A robot vacuum's dust drawer slides straight in against the body, and dirty air crosses the joint between them. The joint needs a seal.

- Opening in the body: 132 mm wide, 18 mm high, corners rounded to 2 mm.
- Below that opening the body's face is plain for only 3.3 mm; then come two slots for other parts.
- Opening in the drawer: 128 by 16 mm, on the same centre.
- With the drawer latched the two flat faces are 1.3 mm apart, give or take a few tenths.
- Suction inside is up to 5,000 Pa below the room.
- The user pushes the drawer home with one hand, every few days, for years. The seal stays on the body.

Both faces are flat and meet square on, so a flat ring squeezed between them will seal; nothing slides across it. I cut it from self-adhesive foam sheet, which needs only a simple die and sticks to the body without a groove.

The foam is 1.9 mm thick. In a 1.3 mm gap it is squeezed by 0.6 mm, about a third, so it still presses if the gap opens by a few tenths. The foam must have closed cells, as air would pass through open ones. I take a soft rubber foam such as EPDM: it keeps the push light, and after years of squeezing it springs back better than PE or EVA.

The hole matches the body's opening, 132 by 18 mm, so no edge hangs in the dirty air to catch hair. The ring is 3.4 mm wide at the top and sides and 3.2 mm below, enough to stick well and to bridge small marks in the faces.

The part in build123d (millimetres):

```python
"""Inlet gasket, drawn lying flat: x is the height above the floor, y runs across the robot from its middle, and z goes from the body toward the drawer."""

from math import acos, sin, tan
from build123d import *

DRAFT = 0.6
THROAT = (66, 18, 36)
INLET_FOAM = 1.9


def outline(*corners):
    """A face through (x, y) corners; a third number rounds that corner."""
    ends, edges = [], []
    for before, (x, y, *r), after in zip(corners[-1:] + corners[:-1], corners, corners[1:] + corners[:1]):
        p = Vector(x, y)
        if not r or not r[0]:
            ends.append((p, p))
            continue
        u, v = ((Vector(*q[:2]) - p).normalized() for q in (before, after))
        half = acos(u.dot(v)) / 2
        ends.append((p + u * (r[0] / tan(half)), p + v * (r[0] / tan(half))))
        edges.append(Edge.make_three_point_arc(ends[-1][0], p + (u + v).normalized() * (r[0] / sin(half) - r[0]), ends[-1][1]))
    edges += [Edge.make_line(a[1], b[0]) for a, b in zip(ends, ends[1:] + ends[:1]) if (a[1] - b[0]).length > 1e-6]
    return facing_up(Face(Wire(edges)))


def facing_up(face):
    return face if face.normal_at().Z > 0 else -face


def rect(x0, x1, y0, y1, r=0):
    return outline((x0, y0, r), (x1, y0, r), (x1, y1, r), (x0, y1, r))


def one(shape):
    return facing_up(max(shape.faces(), key=lambda f: f.area))


def prism(face, z0, z1, draft=DRAFT, on=Plane.XY):
    """The face extruded from z0 to z1 of a plane, narrowing toward z1 by the draft."""
    solid = Solid.extrude(Pos(0, 0, z0) * one(face), (0, 0, z1 - z0))
    if draft:
        walls = [f for f in solid.faces() if abs(f.normal_at().Z) < 0.5]
        solid = solid.draft(walls, Plane(origin=(0, 0, z0), z_dir=(0, 0, z1 - z0)), draft)
    return solid.moved(on.location)


def listed(faces):
    return faces if isinstance(faces, list) else [faces]


def rise(faces, z0, z1, draft=DRAFT, on=Plane.XY):
    add([prism(f, z0, z1, draft, on) for f in listed(faces)])


def window(half, z0, z1, r=0, x=0):
    """A rectangle from height z0 to z1, drawn along x, that reaches half to each side of its middle, drawn along y."""
    return rect(z0, z1, x - half, x + half, r)


outer = window(THROAT[0] + 3.4, THROAT[1] - 3.2, THROAT[2] + 3.4, 3)
inner = window(THROAT[0], THROAT[1], THROAT[2], 2)
t = INLET_FOAM

with BuildPart() as gasket:
    rise(one(outer - inner), 0, t, 0)

result = gasket.part
```
